Grippers are changed often on this robot, and they bolt to a flange on the end of its vertical shaft. Datum: the tool's mounting face, z upwards.

- Tool side to ISO 9409-1-31.5-4-M5: four M5 threads on 31.5 mm, a 20 mm pilot bore, a 5 mm pin hole on the same circle.
- Shaft: 16 mm h7, hardened, with an 11 mm bore that must stay open to the tool. Its end stands 6 mm above the face. A flat, 1 mm deep, runs up 21 mm from that end, on the pin hole's side.
- The flange's top is also the shaft's upper stop. It meets a rubber ring, 16 to 22 mm across, 27 mm above the face.
- Loads: 12 N m of roll, 370 N along the shaft, a 5 kg tool.
- It must come off without marking the shaft's round part.
- Bare hands, dust, no paint; 500 a year.

Threads that see a new gripper every few weeks call for steel: C45, turned, tumbled and chromed against wear and rust.

A 40 mm disc, 10 mm thick, carries the standard's pattern. Above it a 32 mm hub rises to 27 mm, where the stop ring waits. The shaft seats on a shoulder 6 mm up, and a 12 mm hole keeps its bore open.

To grip a hardened shaft without scarring it, half of the hub's upper 12 mm is milled away and a separate cap closes round the shaft. Two M4 threads, 12 mm either side of the axis, pull it in. At 3 kN each and a friction of 0.15, the two faces hold 2 x 6,000 x 0.15 x 0.008 = 14 N m, above the 12 needed, or 1,800 N along the shaft. Roll and thrust together ask for √(1,500² + 370²) = 1,545 N.

An M5 set screw from the back bears on the flat. It sets the angle and backs up the clamp.

CAD program (CadQuery, mm):

```python
"""Tool flange."""

import cadquery as cq

PITCH = {3: 0.5, 4: 0.7, 5: 0.8, 6: 1, 8: 1.25}
LEAD_IN = 0.5
SHAFT_D = 16
SHAFT_BORE = 11
FLANGE_D = 40
FLANGE_T = 10
FLANGE_HUB = 32
FLANGE_H = 27
FLANGE_PILOT, FLANGE_PILOT_H, FLANGE_CIRCLE, FLANGE_THREAD, FLANGE_PIN, SHAFT_SEAT = 20, 4, 31.5, 6, 5, 6
CLAMP_H = 11
CLAMP_GAP = 1
CLAMP_X = 12


def drilled(places, d, depth):
    return places.circle(d / 2).extrude(depth)


def tapped(places, size, depth, run_out=3):
    """A blind thread, with its core hole some pitches deeper."""
    thread = drilled(places, size, depth)
    core = drilled(places, size - PITCH[size], depth + run_out * PITCH[size])
    return thread.union(core)


def half_section(points):
    """A turned profile from (diameter, z) corners."""
    return cq.Workplane("XZ").polyline([(d / 2, z) for d, z in points]).close()


FLANGE_PROFILE = [
    (SHAFT_BORE + 1, FLANGE_PILOT_H), (FLANGE_PILOT, FLANGE_PILOT_H), (FLANGE_PILOT, LEAD_IN), (FLANGE_PILOT + 1, 0), (FLANGE_D - 1, 0), (FLANGE_D, LEAD_IN),
    (FLANGE_D, FLANGE_T - LEAD_IN), (FLANGE_D - 1, FLANGE_T), (FLANGE_HUB, FLANGE_T), (FLANGE_HUB, FLANGE_H), (SHAFT_D + 1, FLANGE_H),
    (SHAFT_D, FLANGE_H - LEAD_IN), (SHAFT_D, SHAFT_SEAT), (SHAFT_BORE + 1, SHAFT_SEAT),
]
CLAMP_Z = FLANGE_H - CLAMP_H / 2
FLANGE_BOLTS = cq.Workplane("XY").polarArray(FLANGE_CIRCLE / 2, 45, 360, 4)
FLANGE_PIN_AT = (0, FLANGE_CIRCLE / 2)

clamp_space = (
    cq.Workplane("XY")
    .box(FLANGE_D, FLANGE_D, FLANGE_H, centered=(True, False, False))
    .translate((0, -FLANGE_D, FLANGE_H - CLAMP_H - CLAMP_GAP))
)
clamp_screws = cq.Workplane("XZ").pushPoints([(x, CLAMP_Z) for x in (CLAMP_X, -CLAMP_X)])
back_screw = cq.Workplane("XZ").pushPoints([(0, CLAMP_Z)])

flange = (
    half_section(FLANGE_PROFILE)
    .revolve(360, (0, 0, 0), (0, 1, 0))
    .cut(clamp_space)
    .cut(drilled(clamp_screws, 4, -FLANGE_HUB / 2))
    .cut(drilled(back_screw, 5, -FLANGE_HUB / 2))
    .cut(tapped(FLANGE_BOLTS, 5, FLANGE_THREAD, run_out=2))
    .cut(drilled(cq.Workplane("XY").pushPoints([FLANGE_PIN_AT]), FLANGE_PIN, FLANGE_THREAD + 1))
)

result = flange
```
